A rubber track belt, 42 mm wide with teeth 6 mm high on its inside, needs wheels to run on; each robot has eight, so 96 a year. Measured from the wheel's inner face, two sealed ball bearings of 20 x 42 x 12 mm sit at 0 to 12 and 32 to 44 mm on a fixed axle, whose end carries a 24 mm washer and an M8 button head up to about 51 mm, and a 62 mm cap on three M4 screws on a 50 mm circle has to shut that end. A wheel bears 445 N at rest and about 900 N when half the vehicle stands on it, in mud and grit, and has to keep the belt from walking off sideways.

The belt's teeth decide the profile. The tread is 80 mm across and 44 mm wide, which leaves the belt 1 mm a side. Flanges of 110 mm stand 15 mm above it, well past the 6 mm teeth, so the belt can't climb out.

The wheel is turned from 6061-T6 bar, which needs no tooling. Each bearing presses into its own 42 mm seat with 0.01 mm of interference. Between the seats a 36 mm bore leaves a lip 20 mm long, and both outer rings stop against it, so the distance between them is right without measuring.

The outer seat runs on to 51 mm and gives the axle's washer and screw head their room. A 63 mm recess, 5 mm deep, then sinks the cap into the outer flange, where kerbs don't reach its rim. Its three M4 threads go 8 mm into the solid ring around the bearing.

The part in build123d (millimetres):

```python
"""Road wheel."""

from functools import cache
from math import acos, cos, radians, sin, tan
from build123d import *

def polar(radius, angle, centre=(0, 0)):
    return centre[0] + radius * cos(radians(angle)), centre[1] + radius * sin(radians(angle))


def circle_of(d, count, first=0, centre=(0, 0)):
    return [polar(d / 2, first + 360 * k / count, centre) for k in range(count)]


def on(z, points):
    return [(x, y, z) for x, y in points]


PITCH = {3: 0.5, 4: 0.7, 5: 0.8, 6: 1, 8: 1.25, 10: 1.5, 12: 1.5, 16: 1, 20: 1.5, 32: 1.5}  # from M12 up, the fine threads of glands, vents and buttons
K5 = 0.01
WHEEL_W = 56
WHEEL_D = 110
TREAD_D = 80
FLANGE_T = 6
CAP_D, CAP_SCREWS = 62, circle_of(50, 3, 60)
CUT = Mode.SUBTRACT
DOWN = (0, 0, -1)


def closed(runs, z=0):
    """The face inside runs of one point (a corner) or three (an arc), joined by straight lines. It looks up."""
    runs = [[Vector(*p, z) for p in run] for run in runs]
    edges = []
    for run, after in zip(runs, runs[1:] + runs[:1]):
        if len(run) == 3:
            edges.append(Edge.make_three_point_arc(*run))
        if (after[0] - run[-1]).length > 1e-5:
            edges.append(Edge.make_line(run[-1], after[0]))
    face = Face(Wire(edges))
    return face if face.normal_at().Z > 0 else -face


def outline(*corners, z=0):
    """A polygon. A third number rounds that corner, or chamfers it if it is negative."""
    runs = []
    for before, corner, after in zip(corners[-1:] + corners[:-1], corners, corners[1:] + corners[:1]):
        here, size = Vector(*corner[:2]), (corner[2] if len(corner) > 2 else 0)
        back, ahead = (Vector(*before[:2]) - here).normalized(), (Vector(*after[:2]) - here).normalized()
        half = acos(max(-1, min(1, back.dot(ahead)))) / 2
        if size > 0:
            points = [here + back * (size / tan(half)), here + (back + ahead).normalized() * (size / sin(half) - size), here + ahead * (size / tan(half))]
            runs.append([(p.X, p.Y) for p in points])
        else:
            runs += [[(p.X, p.Y)] for p in ([here - back * size, here - ahead * size] if size else [here])]
    return closed(runs, z)


def section(*corners):
    """Half the section of a round piece, from corners (diameter, z) and an optional chamfer."""
    return Plane.XZ * outline(*[(c[0] / 2, c[1], *(-size for size in c[2:])) for c in corners])


def sink_tool(points, way, *steps):
    """Takes a round tool of steps (diameter, depth) out of the piece at each point."""
    tool = Solid.revolve(section((0, 0), *steps, (0, steps[-1][1])), 360, Axis.Z)
    add([Plane(p, z_dir=way).location * tool for p in points], mode=CUT)


def tap(points, m, depth, way=DOWN):
    """A blind thread, with its core hole two pitches deeper."""
    core = round(m - PITCH[m] + 0.01, 1)
    sink_tool(points, way, (m, 0), (m, depth), (core, depth), (core, depth + 2 * PITCH[m]))


@cache
def make_road_wheel():
    with BuildPart() as p:
        revolve(section((42 - K5, 0, 0.5), (WHEEL_D, 0, 1.5), (WHEEL_D, FLANGE_T), (TREAD_D, FLANGE_T), (TREAD_D, WHEEL_W - FLANGE_T), (WHEEL_D, WHEEL_W - FLANGE_T), (WHEEL_D, WHEEL_W, 1.5),
                        (CAP_D + 1, WHEEL_W, 0.5), (CAP_D + 1, 51), (42 - K5, 51, 0.5), (42 - K5, 32), (36, 32), (36, 12), (42 - K5, 12)), Axis.Z)  # seats for two 6004 bearings
        tap(on(51, CAP_SCREWS), 4, 8)
    return p.part


result = make_road_wheel()
```
